Two shelves of a serving robot rest at their rear on one post, which stands on a steel deck and is hidden between plastic covers. From the middle of the post's foot, with y rearward, the shelves' M5 bolts run level at x = 0, 271 and 493 mm up, and need a bearing face at y −10; the deck has a hole for an M6 screw from below, and a 4 mm steel foot bracket stands against the same face with M5 holes 41 and 71 mm up. Each shelf puts up to 170 N on the post, somebody may push sideways with 100 N at the upper one, and thin aerial leads rise at x ±38. The yearly need is 2,000.

Everything meets the post on its centre line, so I want solid metal there and little elsewhere. An extruded section of 40 × 20 mm with two pockets, 12 × 14 mm each, does this. The pockets take out 42% of the section and leave a 10 mm web, which takes all cross holes and the M6 thread in the foot.

The bar is sawn to 503 mm, 10 mm above the upper bolt, then drilled and tapped in a jig. The shelf bolts pass through 5.5 mm holes. The foot bracket's bolts screw into M5 threads in the web, so no nuts are needed behind it.

If the post took the sideways push alone, it would see 100 N × 493 mm = 49 N m, about 16 MPa across its 40 mm width. The section clears the aerial leads by 17 mm a side.

CAD program (build123d, mm):

```python
"""Rear upright."""

import math
from build123d import *

CLEAR = {2.5: 2.9, 3: 3.4, 4: 4.5, 5: 5.5, 6: 6.6, 8: 8.4, 10: 10.5}
PITCH = {2.5: 0.45, 3: 0.5, 4: 0.7, 5: 0.8, 6: 1, 8: 1.25, 10: 1.5, 12: 1.75, 16: 1}
SHELF_TOPS = (484, 706, 950)
DECK_Z = 198
DECK_T = 6
DECK_TOP = DECK_Z + DECK_T
UPRIGHT_W = 40
UPRIGHT_T = 20
CARRIER_DOWN = 9
SHELF_BOLTS = [top - CARRIER_DOWN for top in SHELF_TOPS]
FOOT_BOLTS = (245, 275)
END_THREAD = 18
NECK_Z = 1108
Y = Vector(0, 1, 0)
Z = Vector(0, 0, 1)


def peg(at, way, d, length, draft=0):
    """A round rod from a point along a way, which widens by the draft."""
    plane, more = Plane(Vector(at), z_dir=way), length * math.tan(math.radians(draft))
    return Solid.make_cone(d / 2, d / 2 + more, length, plane) if draft else Solid.make_cylinder(d / 2, length, plane)


def one(shape):
    """The largest solid of a boolean's result."""
    return max(Compound(shape).solids() if isinstance(shape, list) else shape.solids(), key=lambda solid: solid.volume)


def tapped(at, way, size, depth):
    """A blind tapped hole: the thread at its major diameter, and the drilled end beyond it."""
    at, core = Vector(at), size - PITCH[size]
    point = Solid.make_cone(core / 2, 0, 0.3 * core, Plane(at + way * (depth + 3 * PITCH[size]), z_dir=way))
    return one(peg(at, way, size, depth).fuse(peg(at, way, core, depth + 3 * PITCH[size]), point))


def upright_section():
    with BuildSketch() as section:
        RectangleRounded(UPRIGHT_W, UPRIGHT_T, 1.5)
        with GridLocations(22, 0, 2, 1):
            RectangleRounded(12, UPRIGHT_T - 6, 2, mode=Mode.SUBTRACT)
    return section.sketch


UPRIGHT_TOPS = NECK_Z, SHELF_BOLTS[1] + 10  # front and rear
top = UPRIGHT_TOPS[1]
through = SHELF_BOLTS[:2]
threads = FOOT_BOLTS
ends = 1

with BuildPart() as bar:
    extrude(upright_section(), amount=top - DECK_TOP)
    for heights, d in ((through, CLEAR[5]), (threads, 5)):
        add([peg((0, -UPRIGHT_T, z - DECK_TOP), Y, d, 2 * UPRIGHT_T) for z in heights], mode=Mode.SUBTRACT)
    add([tapped((0, 0, 0), Z, 6, END_THREAD), tapped((0, 0, top - DECK_TOP), -Z, 6, END_THREAD)][:ends], mode=Mode.SUBTRACT)

result = bar.part
```
